A ring is needed to close the pod end of a thruster's turning magnet jacket, in sea water, at up to 710 rpm. 60 a year. Zero is its free face, positive into the jacket.
- Rotor tube: starts at 18, bore 112, outside 117.9. Liner: starts at 18, outside 95, inside 94. Both are titanium grade 2. Both joints are permanent and watertight, and both are made after the magnets are in.
- The magnets' iron starts at 27. The space before it is filled with resin.
- A plain bush, 101.94 outside and 14 long, sits flush with the free face and carries 260 N.
- A sleeve 1 mm in front of the free face is pulled in by eight M4 screws on 110, first at 0°, whose tips reach 8.4 deep.
- A propeller with a 118 mm bore slides over the ring.

Permanent, watertight joints to a titanium tube and liner mean welding, so the ring is titanium grade 2 too. It is turned from tube and parted off. Both welds are made by laser, with the parts in copper chills, which keeps the magnets under 100 °C.

Outside it matches the tube at 117.9 mm, so the propeller passes once the outer weld is dressed flush: it has only 0.05 mm a side. The free edge has a 1 mm lead-in. At 18 it steps down to a spigot of 111.94 mm, 7 long. This centres the ring in the tube and backs the outer weld.

The liner meets the inner corner at 18, in a bore of 95.1 mm. From 14 to 18 the bore is 98 mm. That leaves a shoulder for the bush to stop on, and keeps the liner's weld in reach from the open end before the bush is bonded in.

The spigot ends at 25, which leaves 2 mm of resin before the iron. The M4 threads are 9.8 deep, blind, in an 8 mm wall with 2 mm of metal on either side.

The part in CadQuery (millimetres):

```python
"""Bush ring. Closes the jacket at the pod's end, holds the slide ring and takes the rear sleeve's screws."""

from math import radians, tan
import cadquery as cq

pilot_play = 0.06
glue_gap = 0.1
edge = 0.5
lead_in = 1
pitch = {3: 0.5, 4: 0.7, 5: 0.8, 6: 1, 8: 1.25}
magnet_x = 771
liner_d = 95
iron_d = 112
hub_x = 738
tube_x = 762
tube_d = 118
tube_play = 0.1
resin_l = 2
sleeve_flange_t = 5
sleeve_gap = 1
bolt_size, bolt_length, bolt_pcd, bolt_count = 4, 12, 110, 8
sleeve_grip = 2.6
bush_x, bush_recess = hub_x + sleeve_flange_t + sleeve_gap, 98
slide_d = 102
slide_l = 14


def tap_depth(size, length, grip):
    """Full thread to two pitches past the screw's tip."""
    return length - grip + 2 * pitch[size]


def tapped_hole(size, depth):
    """A cutter up from the origin: the thread, then the tap drill with its point."""
    drill_r = (size - pitch[size]) / 2
    drill_depth = depth + 3 * pitch[size]
    return (
        cq.Workplane("XZ")
        .polyline([
            (0, 0),
            (size / 2, 0),
            (size / 2, depth),
            (drill_r, depth),
            (drill_r, drill_depth),
            (0, drill_depth + drill_r * tan(radians(31))),
        ])
        .close()
        .revolve(360, (0, 0, 0), (0, 1, 0))
    )


seam, top = tube_x - bush_x, magnet_x - resin_l - bush_x
slip, spigot, bore = tube_d - tube_play, iron_d - pilot_play, liner_d + glue_gap

ring = (
    cq.Workplane("XZ")
    .polyline([
        (slide_d / 2, edge),
        (slide_d / 2 + edge, 0),
        (slip / 2 - lead_in, 0),
        (slip / 2, lead_in),
        (slip / 2, seam - 0.3),
        (slip / 2 - 0.3, seam),
        (spigot / 2, seam),
        (spigot / 2, top - edge),
        (spigot / 2 - edge, top),
        (bore / 2 + lead_in, top),
        (bore / 2, top - lead_in),
        (bore / 2, seam),
        (bush_recess / 2, seam),
        (bush_recess / 2, slide_l),
        (slide_d / 2, slide_l),
    ])
    .close()
    .revolve(360, (0, 0, 0), (0, 1, 0))
)

cutter = tapped_hole(bolt_size, tap_depth(bolt_size, bolt_length, sleeve_grip + sleeve_gap)).val()
sleeve_holes = (
    cq.Workplane("XY")
    .polarArray(bolt_pcd / 2, 0, 360, bolt_count)
    .eachpoint(lambda loc: cutter.moved(loc))
)

result = ring.cut(sleeve_holes)
```
